The control of a transfer switch needs to know where the main shaft stands: mains, off or generator. Three microswitches surround the shaft, and this part presses the right one.
- Shaft: 10 mm. It rests in three positions 90° apart, and may stand up to 2.5° off at either end.
- Switches: left of the shaft for off, above for mains, below for generator, all in one plane. Their buttons are 2.6 mm across, point at the axis and end 14.5 mm from it when free.
- A button should be pressed 1 mm; it bottoms at 1.3 mm.
- Between positions no switch may be pressed.
- A 4 mm cross pin, 14 mm long, sits in the shaft 5.5 mm in front of the switches' middle plane. The neighbour on the shaft ends 2.4 mm behind that plane.
- The springs throw the shaft, so the buttons are met at speed, about 4,200 times in 20 years.
- 1,000 pieces a year.

One lobe is enough, since the switches stand where it arrives at each position. With the shaft at off it points left.

Its nose has a radius of 15.5 mm, so it presses a button that ends at 14.5 mm by 1 mm and leaves 0.3 mm before the button bottoms. That radius holds for 8° to each side, more than the 2.5° by which the shaft may be off.

Beyond the nose the flanks fall to 13.5 mm at 28°. They meet a moving button as a ramp and not as a step, and halfway between two positions every button is free.

The lobe is 3 mm thick, a little more than the 2.6 mm button. Behind the switches' plane it takes 1.5 mm of the 2.4 mm available.

It only presses small buttons, so acetal is strong enough. It is moulded, with a hub 14 mm across for the cross pin. Bore and pin hole are reamed afterwards, because they set the lobe's angle.

The model, in FreeCAD:

```python
"""Position cam. Pinned to the main shaft: its lobe presses the switch of the position that the contacts are in.

z = 0 is the lobe's back, 1.5 mm behind the switches' middle plane. z points to the front, and -x to the left.
"""

import math
import FreeCAD as App
import Part
from FreeCAD import Vector

DRAFT = 0.5
SHAFT_D = 10
PIN_D = 4
HUB_D, HUB_L, HUB_PIN, HUB_R = 14, 11, 7, 0.5  # the hub's diameter and length, the height of its pin over z = 0, and the radius at its root
FINGER_R = 15.5
FINGER_T = 3


def polar(r, degrees):
    return Vector(r * math.cos(math.radians(degrees)), r * math.sin(math.radians(degrees)), 0)


def drafted_disc(r, height):
    return Part.makeCone(r, r - height * math.tan(math.radians(DRAFT)), height)


def beyond(p, q):
    """All that lies to the left of the line from p to q, with a drafted face."""
    block = Part.makeBox(4 * FINGER_R, 2 * FINGER_R, 2 * FINGER_R, Vector(-2 * FINGER_R, 0, -FINGER_R))
    heading = math.degrees(math.atan2(q.y - p.y, q.x - p.x))
    turn = App.Rotation(Vector(0, 0, 1), heading) * App.Rotation(Vector(1, 0, 0), DRAFT)
    block.Placement = App.Placement(p, turn)
    return block


def position_cam_moulding():
    flank = [(FINGER_R, 8), (FINGER_R - 2, 28), (HUB_D / 2, 80)]
    low = [polar(r, 180 + turn) for r, turn in flank[::-1]]
    high = [polar(r, 180 - turn) for r, turn in flank]
    sides = list(zip(low, low[1:])) + list(zip(high, high[1:])) + [(high[-1], low[0])]

    finger = drafted_disc(FINGER_R, FINGER_T)
    for p, q in sides:
        finger = finger.cut(beyond(p, q))

    disc = drafted_disc(HUB_D / 2 + 1, FINGER_T)
    hub = Part.makeCone(HUB_D / 2 + 0.2, HUB_D / 2, HUB_L)
    body = finger.multiFuse([disc, hub]).removeSplitter()

    root = [
        e for e in body.Edges
        if isinstance(e.Curve, Part.Circle)
        and abs(e.CenterOfMass.z - FINGER_T) < 0.01
        and e.Curve.Radius < HUB_D / 2 + HUB_R
    ]
    return body.makeFillet(HUB_R, root)


bore = Part.makeCylinder(SHAFT_D / 2, HUB_L + 2, Vector(0, 0, -1))
pin = Part.makeCylinder(PIN_D / 2, 2 * SHAFT_D, Vector(-SHAFT_D, 0, HUB_PIN), Vector(1, 0, 0))

result = position_cam_moulding().cut(bore).cut(pin)
Part.show(result)
```
